Clamped between the steel front plate of a drive tray and its plastic bezel, this piece grounds the tray to the bay's floor and both side walls; 200,000 a year, 500 insertions each. With x from the drive's mid-plane and z from the bezel's mid-height, the bezel spans x -52.5 to 53.3 and z ±12, the bay's walls are at x -54.4 and 55.2, and its floor at z -13.7. Four 2 mm screws pass at x/z 45/3.7, 36.6/-4.1, -45/1.1 and -34.1/-5.3, two 2.5 mm pegs at 40.4/-0.5 and -38.8/0.2. Two light pipes, 1.5 mm wide and 2 mm high, also run forwards through this piece, at x 51.7 to 53.2 and with their middles at z 1.7 and -1.4. Air needs a free passage 55 mm wide and 20 mm high in the middle.

One stamping in 0.08 mm stainless spring steel does all three sides, so there is one piece to place and the screws give it a sure contact with the plate.

Its flat part is a U that leaves the air passage open at the top, with 2.8 mm holes for screws and pegs. From the lower edge ten fingers at 8.3 mm pitch bow forwards under the bezel. Their crowns reach z -14.1, so the floor presses them by 0.4 mm. At each end a bowed strip 16.6 mm high stands 2.3 mm off the bezel, and the wall presses it by 0.4 mm as well. Windows at its root leave it joined to the plate only near its top and bottom, which softens it. The light pipes pass through the window at the +x end, where the plate is cut back to x 51.2.

All the tips lie on the bezel and slide forwards when pressed. The crowns have radii of 5 and 6 mm, so the bay's edges ride over them.

CAD program (CadQuery, mm):

```python
"""Finger frame. Clips over the bezel's rear by its side fingers; the four screws clamp its plate on the tray's steel front plate, at y = 0."""

import math

import cadquery as cq

FINGER = 8.3
RAIL_T = {1: 3.2, -1: 2.4}
SCREWS = {1: [(45, 17), (36.6, 9.2)], -1: [(-45, 14.4), (-34.1, 8)]}
ALL_SCREWS = SCREWS[1] + SCREWS[-1]
PEGS = {1: (40.4, 12.8), -1: (-38.8, 13.5)}
STRIP_T, SLIT = 0.08, 0.4
FOOT_Y = STRIP_T / 2
LOWER_PATH = [(FOOT_Y, -2), (FOOT_Y, 0.05, 0.5), (7, 2.5, 6), (13, 0.03)]
SIDE_PATH = [(FOOT_Y, -3), (FOOT_Y, 0.15, 0.7), (6, 3.2, 5), (10, 0)]
LOWER_FINGERS, LOWER_SLITS = 10, 2
SIDE_W, SIDE_WINDOW, SIDE_SLITS = 16.6, -2.1, (0.6, 1, 2.9)  # y of the middle tongue's end, its neighbours' ends and their roots
SIDE_CUTS = [(way * SIDE_W * a, way * (SIDE_W * b + slit), SIDE_SLITS[k]) for way in (1, -1)  # from z, to z, and how far forward
             for a, b, slit, k in ((0, 0.1, 0, 0), (0.1, 0.3, 0, 1), (0.1, 0.1, SLIT, 2), (0.3, 0.3, -SLIT, 2))]
MID = 13.3
WALL = 1.7
BEZEL_X = 53.3
BEZEL_Z = 12
BEZEL_ENDS = {1: BEZEL_X, -1: -BEZEL_X + RAIL_T[1] - RAIL_T[-1]}  # the tray's two side rails differ in thickness; each side finger stands 0.7 beyond the rail on its side
ROOM_Z = BEZEL_Z - WALL
AIR_W = 55
AIR_Z = ROOM_Z - 0.3
FRAME_X, FRAME_Z, FRAME_HOLE = (BEZEL_ENDS[-1] + 0.8, BEZEL_X - 0.8), (0.8 - BEZEL_Z, 10), 2.8
FRAME = [(FRAME_X[0], FRAME_Z[0]), (FRAME_X[1], FRAME_Z[0]), (FRAME_X[1], FRAME_Z[1], 1), (AIR_W / 2, FRAME_Z[1], 1), (AIR_W / 2, -AIR_Z, 0.8),
         (-AIR_W / 2, -AIR_Z, 0.8), (-AIR_W / 2, FRAME_Z[1], 1), (FRAME_X[0], FRAME_Z[1], 1)]
FRAME_HOLES = [(x, z - MID) for x, z in [*ALL_SCREWS, *PEGS.values()]]


def rounded(corners):
    points = [c[:2] for c in corners]
    shape = cq.Sketch().polygon([*points, points[0]])
    for u, v, radius in (c for c in corners if len(c) == 3):
        shape = shape.reset().vertices(cq.selectors.NearestToPointSelector((u, v, 0))).fillet(radius)
    return shape.reset()


def band(path, thickness):
    """The section of a strip along its centre line."""
    points = [cq.Vector(*p[:2]) for p in path]
    runs = [(b - a).normalized() for a, b in zip(points, points[1:])]
    up = cq.Vector(0, 0, 1)
    edges = {1: [], -1: []}
    for way, corners in edges.items():
        for point, (_, _, *radius), before, after in zip(points, path, [runs[0], *runs], [*runs, runs[-1]]):
            n1, n2 = up.cross(before), up.cross(after)
            corner = point + (n1 + n2) * (way * thickness / 2 / (1 + n1.dot(n2)))
            bend = math.copysign(thickness / 2, before.cross(after).z)
            corners.append((corner.x, corner.y, *(r - way * bend for r in radius)))
    return rounded(edges[1] + edges[-1][::-1])


def block(x, y, z):
    """A box between two values on each axis."""
    size = [abs(b - a) for a, b in (x, y, z)]
    return cq.Workplane(origin=(min(x), min(y), min(z))).box(*size, centered=False)


def comb(count):
    """Where the slits between so many fingers lie."""
    return [(k - count / 2) * FINGER for k in range(1, count)]


plate = rounded(FRAME).push(FRAME_HOLES).circle(FRAME_HOLE / 2, mode="s").reset()
frame = cq.Workplane("XZ", origin=(0, STRIP_T, 0)).placeSketch(plate).extrude(STRIP_T)

lower = band([(y, -BEZEL_Z - out, *radius) for y, out, *radius in LOWER_PATH], STRIP_T)
frame = frame.union(cq.Workplane("YZ").placeSketch(lower).extrude(LOWER_FINGERS * FINGER / 2, both=True))
for x in comb(LOWER_FINGERS):
    frame = frame.cut(block((x - SLIT / 2, x + SLIT / 2), (LOWER_SLITS, 14), (-BEZEL_Z - 3, 0)))

for side, end in BEZEL_ENDS.items():
    section = band([(end + side * out, y, *radius) for y, out, *radius in SIDE_PATH], STRIP_T)
    frame = frame.union(cq.Workplane("XY").placeSketch(section).extrude(SIDE_W / 2, both=True))
    for z0, z1, y in SIDE_CUTS:
        frame = frame.cut(block((end + side * SIDE_WINDOW, end + side * 3), (0, y), (z0, z1)))

result = frame
```
